- It closes one end of a glue tank that sits in a water jacket, and holds the heaters, drains and sight glass.
- Datum: the middle of its lower edge, which stands on the machine's frame; x across, z up.
- Jacket: a folded trough, 328 mm wide outside, floor at z = 5 to 7. Liner: 290 wide outside, floor at z = 50 to 52. Both have 2 mm walls, end at z = 230 and must be sealed to this part.
- Three heaters in M20 sockets, 28 mm outside, must lie in the water under the liner.
- Also needed: a drain for the glue, one for the water (both for 16 mm tube with a 13 mm bore) and a sight glass for the water level, in a welded socket of the same size as the heaters'.
- The lid, 6 mm thick, rests on the upper edge. It lifts off but mustn't turn or slide.
- Water up to 90 °C and animal glue; about 350 N of weight.
- 60 a year.

Hot water, glue and welding to thin stainless walls point to 304. I take 4 mm, twice the walls' thickness, because the sockets are welded to this plate and its lower edge is the tank's foot. It is one laser-cut blank, 340 x 230 mm, 6 mm wider than the jacket on each side, which leaves a ledge for the weld.

The water under the liner stands between z = 7 and 50, so the heater holes, 21 mm, sit at z = 26, spaced 90 mm apart. The glue drain is centred at z = 59: its 13 mm bore starts 0.5 mm above the liner's floor, so the tank empties almost fully. The water drain sits low in a corner, at x = 135, z = 20.

For the sight glass there is only the 17 mm gap beside the liner. A 16 mm hole at x = -153.5 just fits it.

Two lugs, 20 mm wide, rise 5 mm above the upper edge. They stand in notches of the lid and end below its top face.

CAD program (build123d, mm):

```python
"""Heater end, drawn lying flat: Y is the brief's z (height), Z is the thickness, and the outer face, with the sockets, is at Z = 4."""

from functools import cache
from build123d import *

UP = (0, 0, 1)
RIGHT = (1, 0, 0)
BACK = (0, 1, 0)
CUT = Mode.SUBTRACT


def spot(point, way=UP):
    """A place whose Z points along way."""
    return Location(Plane(point, x_dir=BACK if abs(way[0]) > 0.99 else Vector(RIGHT) - Vector(way) * way[0], z_dir=way))


def grid(xs, ys, zs):
    """Every point of three lists, or single values, of coordinates."""
    xs, ys, zs = ([v] if isinstance(v, (int, float)) else v for v in (xs, ys, zs))
    return [(x, y, z) for x in xs for y in ys for z in zs]


def both(size, middle=0):
    return [middle - size, middle + size]


def row(count, pitch, middle=0):
    return [middle + pitch * (k - (count - 1) / 2) for k in range(count)]


def block(xs, ys, zs, mode=Mode.ADD, r=0):
    """A block between two values of each coordinate; r rounds its upright edges."""
    with BuildSketch(Plane.XY.offset(min(zs))) as outline:
        with Locations((sum(xs) / 2, sum(ys) / 2)):
            size = abs(xs[1] - xs[0]), abs(ys[1] - ys[0])
            RectangleRounded(*size, r) if r else Rectangle(*size)
    extrude(outline.sketch, abs(zs[1] - zs[0]), mode=mode)


def pegs(d, points, length, way=UP, mode=Mode.ADD):
    """Cylinders that stand on the points and point along way."""
    with Locations(*[spot(p, way) for p in points]):
        Cylinder(d / 2, length, align=(Align.CENTER, Align.CENTER, Align.MIN), mode=mode)


def holes(d, points, depth, way=UP):
    """Holes into a face that looks along way."""
    pegs(d, points, depth, tuple(-v for v in way), CUT)


def flat(points, z):
    return [(p[0], p[1], z) for p in points]


NIPPLES, NIPPLE_WALL = {"Inlet nipple": (16, 20), "Drain nipple": (25, 18)}, 1.5  # hoses are clipped and cocks are pressed on them
COCK_D = NIPPLES["Inlet nipple"][0]
TANK = (340, 500, 230)
TANK_END = 4
HEATERS = grid(row(3, 90), 26, 0)
TANK_DRAINS, SIGHT_GLASS = {"glue drain": (-45, 59), "water drain": (135, 20)}, (-153.5, 190)  # on the heaters' end
LID_LUG = (20, 5)
LID_LUGS = both(140)


@cache
def make_tank_end(heated):
    with BuildPart() as end:
        block(both(TANK[0] / 2), (0, TANK[2]), (0, TANK_END), r=3)
        for x in LID_LUGS:
            block(both(LID_LUG[0] / 2, x), both(LID_LUG[1], TANK[2]), (0, TANK_END), r=2)
        if heated:
            holes(21, flat(HEATERS, TANK_END), TANK_END)
            holes(COCK_D - 2 * NIPPLE_WALL, flat(TANK_DRAINS.values(), TANK_END), TANK_END)
            holes(16, [(*SIGHT_GLASS, TANK_END)], TANK_END)
    return end.part


result = make_tank_end(True)
```
